A robot's cables rise through the middle of its waist joint, and this tube keeps them out of the gear oil around it; 1,500 are needed a year. Heights count upward from the machined seat on top of the base, which has a 90 mm H7 bore at least 25 mm deep: a fixed reducer flange with a 94 mm bore stands from 0 to 70 mm, a gear with a 98 mm bore spins from 70 to 125 mm, and a 90 mm lip seal turns round the tube at 175°/s from 129 to 141 mm. The cables are loose cores that twist half a turn either way and need 70 mm of clear width, and no oil may pass at the base or at the seal.

The tube must seal twice, once standing still and once under a turning lip. I turn it from C45 steel tube and grind its seats. The lip runs at only 3.05 rad/s × 45 mm = 0.14 m/s, so I leave the steel unhardened.

The foot is 90.09 mm across and 22 mm long, a 0.09 mm press fit in the base. A collar above it stops the tube at height 0. The collar is 93.86 mm across and carries an O-ring groove at 7 mm, which seals in the reducer's bore. It leaves 2 mm all round to the spinning gear.

From 120 mm up the tube steps down to 90 mm for the lip, and ends at 152 mm with a lead-in over which the seal slides. A plain 0.5 mm lead-in would leave the end 89 mm across, 3.5 mm too wide, and its edge could cut or fold the lip as the seal comes down over it. So the last 6.2 mm taper at 20° a side to 85.5 mm; the taper starts at 145.8 mm, clear above the seal. Both mouths are rounded to 3.5 mm so that twisting cores don't chafe. An 80 mm bore would leave only 2.75 mm of wall at the tapered end, too little for that rounding, so I bore the tube to 76 mm: the wall there is 4.75 mm, and the cables still have 6 mm more than the width they need.

The model, in FreeCAD:

```python
"""Cable tube."""

import math

import FreeCAD as App
import Part
from FreeCAD import Vector

LEAD_IN = 0.5
PILOT_PLAY = 0.14  # the collar is this much under the reducer's bore
CORD_GROOVE = (1.6, 2.65)
REDUCER_RING_Z = 7


def gland(d, z):
    """Profile points of the groove for an O-ring that lies at z on a spigot."""
    floor, a, b = d - 2 * CORD_GROOVE[0], z - CORD_GROOVE[1] / 2, z + CORD_GROOVE[1] / 2
    return [(d, a), (floor, a), (floor, b), (d, b)]


CABLE_TUBE_D, CABLE_TUBE_SEAT, WAIST_HOLLOW = 90, 90.09, 94
LIP_TAPER = (85.5, 6.2)  # end diameter and length of the slope, 20 degrees a side, over which the seal's lip slides
CABLE_TUBE = [(76, -22, 3.5), (CABLE_TUBE_SEAT, -22), (CABLE_TUBE_SEAT, 0), (WAIST_HOLLOW - PILOT_PLAY, 0), *gland(WAIST_HOLLOW - PILOT_PLAY, REDUCER_RING_Z), (WAIST_HOLLOW - PILOT_PLAY, 120),
              (CABLE_TUBE_D, 120), (CABLE_TUBE_D, 152 - LIP_TAPER[1]), (LIP_TAPER[0], 152), (76, 152, 3.5)]


def outline(*corners):
    """A face in the XZ plane through corners (u, v) or (u, v, radius)."""
    points = [Vector(corner[0], 0, corner[1]) for corner in corners]
    edges, ends = [], []
    for before, here, after, corner in zip(points[-1:] + points, points, points[1:] + points[:1], corners):
        if len(corner) > 2:
            radius = corner[2]
            a, b = (before - here).normalize(), (after - here).normalize()
            half = a.getAngle(b) / 2
            start, end = here + a * (radius / math.tan(half)), here + b * (radius / math.tan(half))
            middle = here + (a + b).normalize() * (radius / math.sin(half) - radius)
            edges.append(Part.Arc(start, middle, end).toShape())
            ends.append((start, end))
        else:
            ends.append((here, here))
    for (_, start), (end, _) in zip(ends, ends[1:] + ends[:1]):
        edges.append(Part.LineSegment(start, end).toShape())
    return Part.Face(Part.Wire(Part.sortEdges(edges)[0]))


def chamfered(profile, size=LEAD_IN):
    """The profile, which runs anticlockwise, with a lead-in at each square outer corner."""
    points = []
    for before, here, after in zip(profile[-1:] + profile, profile, profile[1:] + profile):
        a = Vector((before[0] - here[0]) / 2, before[1] - here[1], 0)
        b = Vector((after[0] - here[0]) / 2, after[1] - here[1], 0)
        if here[0] and len(here) == 2 and abs(a.dot(b)) < 1e-6 and a.cross(b).z < 0 and min(a.Length, b.Length) > 3.4 * size:
            points += [(here[0] + 2 * size * v.x / v.Length, here[1] + size * v.y / v.Length) for v in (a, b)]
        else:
            points.append(here)
    return points


def turn(profile):
    """Revolves a profile about z."""
    section = outline(*[(d / 2, *rest) for d, *rest in profile])
    return section.revolve(Vector(0, 0, 0), Vector(0, 0, 1), 360)


result = turn(chamfered(CABLE_TUBE))
Part.show(result)
```
